Job: hold the front of a 120 mm hip actuator and tie it to the saddle it lies in. Datum: centre of the actuator's front face, z along the output, the saddle toward −y.

Actuator: pilot 80 mm across and 3 high; ten M4 threads on a 108 mm circle; output face at z = 5. A loose steel ring, 85 mm outside and about 2 mm thick, stands on the pilot and must rest on that alone. The next link turns from z = 10 upward.

Saddle: its end face is at z = −6. Four M4 through screws at (±46.5, −48.2) and (±37.9, −55.2); two 4 mm dowels at (±45.2, −55.4). Its base plate lies at y = −61.5.

The actuator reacts with 120 N m at peak. Indoors. We need 200 a year.

The ring has to centre the actuator, pass its torque to the saddle and stay below the turning link. I mill it from 6061-T6, since the bores, recess and dowel holes must agree with each other.

It is 11 mm deep: a 5 mm front wall, and a 6 mm skirt that slips over the actuator with a 120.2 mm bore and meets the saddle's end. The outside radius of 64 mm leaves 3.9 mm of wall, but the foot's flat at y = −61.3 thins the skirt to 61.3 − 60.1 = 1.2 mm at its middle, where the front wall backs it. At peak each of the ten screws sees 120/(10 × 0.054) = 222 N.

An 80.06 mm bore fits the pilot. The recess for the steel ring is 2.3 mm deep, so its floor lies at z = 2.7, 0.3 mm below the pilot's top, and the steel ring rests on the pilot only. The ten M4 heads stand on the front wall up to z = 9, 1 mm under the next link. The four through screws sink 4.5 mm. The foot ends 0.2 mm short of the base plate, so the dowels and the end face place the ring.

The model, in OpenSCAD:

```openscad
/* Front clamp ring. */

$fn = 96;
BIG_FN = 360;
EPS = 0.01;

HIP_STEP = 71;
CLEAR_4 = 4.5;
COUNTERBORE_4 = 7.5;
LEAD_IN = 0.5;
PILOT_PLAY = 0.06;
PIN_PLAY = 0.03;
FRAME_DOWEL_D = 4;
R_BLEND = 7;
BIG_PILOT_D = 80;
OUT = 5;
BIG_MOUNT_PCD = 108;
BIG_MOUNT_N = 10;
BIG_SEAT_D = 120.2;
THRUST_RECESS_D = 85.2;
THRUST_RECESS = 2.3;
RING_R = 64;
RING_FRONT_T = 11;
RING_EDGE = 2;
RING_SKIRT = 6;
SADDLE_BASE = 9.5;
SADDLE_FOOT = 45;
SADDLE_HORN = 53;
SADDLE_RISE = 17.5;
FOOT_CORNER_R = 6;
TIE_R = 67;
TIE_ANGLES = [-44, -34.5, 34.5, 44];
TIE_HEAD_Z = 0.5;
FOOT_GAP = 0.2;
CRADLE_DOWEL_R = 71.5;

function polar(r, angle) = [r * cos(angle), r * sin(angle)];

function bolt_circle(pcd, count, phase = 0) =
    [for (k = [0 : count - 1]) polar(pcd / 2, phase + 360 * k / count)];

TIES = [for (a = TIE_ANGLES) polar(TIE_R, a - 90)];
CRADLE_DOWELS = [for (i = [0, 2])
    polar(CRADLE_DOWEL_R, (TIE_ANGLES[i] + TIE_ANGLES[i + 1]) / 2 - 90)];

// Holes that go down from z, open at the top.
module holes(d, depth, points = [[0, 0]], z = 0) {
    for (p = points)
        translate([p[0], p[1], z - depth])
            cylinder(d = d, h = depth + EPS, $fn = d > 50 ? BIG_FN : $fn);
}

// A bore with a lead-in.
module seat(d, depth, z = 0) {
    holes(d, depth, z = z);
    translate([0, 0, z - 2 * LEAD_IN])
        cylinder(r1 = d / 2 - LEAD_IN, r2 = d / 2 + LEAD_IN + EPS,
                 h = 2 * LEAD_IN + EPS, $fn = BIG_FN);
}

// Pilot bore, the thrust spacer's recess and ten holes in the 5 mm wall
// that a large actuator's front face is screwed to.
module big_mounting(phase = 0) {
    mirror([0, 0, 1]) seat(BIG_PILOT_D + PILOT_PLAY, OUT);
    seat(THRUST_RECESS_D, THRUST_RECESS, OUT);
    holes(CLEAR_4, OUT + EPS, bolt_circle(BIG_MOUNT_PCD, BIG_MOUNT_N, phase), OUT);
}

// A disc with a rounded upper rim.
module rounded_disc(r) {
    rotate_extrude()
        polygon(concat(
            [[0, -RING_SKIRT], [r, -RING_SKIRT]],
            [for (i = [0 : 12])
                [r - RING_EDGE, OUT - RING_EDGE] + polar(RING_EDGE, i * 7.5)],
            [[0, OUT]]));
}

// The foot that is tied to the connector's saddle.
module foot_block(foot, corner) {
    slope = atan2(corner - foot, SADDLE_HORN - SADDLE_FOOT);
    r = FOOT_CORNER_R;
    centres = [
        [SADDLE_FOOT - r * tan(slope / 2), foot + r],
        [SADDLE_HORN - r, corner + r * tan((90 - slope) / 2)],
        [SADDLE_HORN - r, -r]
    ];
    hull()
        for (c = centres, side = [-1, 1])
            translate([side * c[0], c[1], 0]) rounded_disc(r);
}

// The hollow blend between the ring and the side of its foot.
module blend() {
    x = SADDLE_HORN + R_BLEND;
    c = [x, -sqrt(pow(RING_R + R_BLEND, 2) - x * x)];
    reach = 2 * R_BLEND;
    translate([c[0], c[1], 0])
        difference() {
            translate([0, 0, -RING_SKIRT])
                linear_extrude(height = RING_FRONT_T)
                    polygon([[0, 0], -reach * c / norm(c), [-reach, 0]]);
            rotate_extrude()
                polygon(concat(
                    [[0, -RING_SKIRT - EPS], [R_BLEND, -RING_SKIRT - EPS]],
                    [for (i = [0 : 12])
                        [R_BLEND + RING_EDGE, OUT - RING_EDGE]
                            + polar(RING_EDGE, 180 - i * 7.5)],
                    [[R_BLEND + RING_EDGE, OUT + EPS], [0, OUT + EPS]]));
        }
}

// A clamp ring, with its foot and a rounded front rim.
module ring_body() {
    foot = SADDLE_BASE + FOOT_GAP - HIP_STEP;
    corner = SADDLE_RISE - HIP_STEP;
    difference() {
        rounded_disc(RING_R, $fn = BIG_FN);
        // below this line the foot is the whole outline
        translate([-RING_R, foot + 10 - RING_R, -RING_SKIRT - 1])
            cube([2 * RING_R, RING_R, RING_FRONT_T + 2]);
    }
    foot_block(foot, corner);
    for (side = [0, 1])
        mirror([side, 0, 0]) blend();
}

difference() {
    ring_body();
    mirror([0, 0, 1]) holes(BIG_SEAT_D, RING_SKIRT, z = RING_SKIRT);
    big_mounting();
    holes(CLEAR_4, RING_FRONT_T + EPS, TIES, OUT);
    holes(COUNTERBORE_4, OUT - TIE_HEAD_Z, TIES, OUT);
    holes(FRAME_DOWEL_D + PIN_PLAY, RING_FRONT_T + EPS, CRADLE_DOWELS, OUT);
}
```
